A spring balancer relieves a robot's shoulder, and this part is its body, swinging between two cheeks that stand 246 mm apart. Measured along it from the trunnion axis, a 45 mm thick flange is welded on in front, with its outer face at 407 mm. Behind, a cap closes it with a spigot 213.5 mm across and 2 mm long. Inside run springs 208 mm across and a piston with a 213.9 mm guide ring. The piston is fitted from the front, past the trunnions, and its rear face works back to 313.5 mm. On each side a welded boss, 69.8 mm across, ends 122.6 mm from the centre line and holds a bush 13 mm long. The springs load the front flange with up to 23.3 kN, which the trunnions hold. 300 a year, indoors.

The guide ring needs a smooth, round bore, so I start from cylinder tube, 230 × 8 mm in S355, which also welds well. It leaves 8 mm to each cheek. Sawn to 684 mm, it reaches 362 mm ahead of the trunnions, where the flange begins, and 322 mm behind. The cap's spigot then stands 6.5 mm clear of the piston.

Strength isn't the limit: 23.3 kN over the 4,800 mm² of wall left at the trunnions is 4.9 MPa.

The bosses are the difficulty. They need 13 mm of length for their bushes, yet a hole through the wall would catch the guide ring as it is pushed past. So each boss stands in a blind seat, 70 mm across, milled flat at 109 mm from the centre line. That gives the boss 13.6 mm and leaves the bore unbroken, with 1.75 mm of wall at the thinnest point. Welding distorts the tube, so the bore is honed afterwards, to 214.5 mm.

The model, in OpenSCAD:

```openscad
// Barrel.

$fn = 360;

eps = 0.01;

// tube 230 x 8, honed after welding
BARREL_D = 230;
BARREL_BORE = 214.5;
BARREL_FRONT = -362;
BARREL_REAR = 322;
BOSS_D = 70;
BOSS_SIDES = [-90, 90];
BOSS_IN = 109;

module disc(d, z0, z1) {
    translate([0, 0, min(z0, z1)])
        cylinder(d = d, h = abs(z1 - z0));
}

module barrel() {
    difference() {
        disc(BARREL_D, BARREL_FRONT, BARREL_REAR);
        disc(BARREL_BORE, BARREL_FRONT - eps, BARREL_REAR + eps);
        for (side = BOSS_SIDES)
            rotate([0, side, 0])
                disc(BOSS_D, BOSS_IN, BARREL_D);
    }
}

barrel();
```
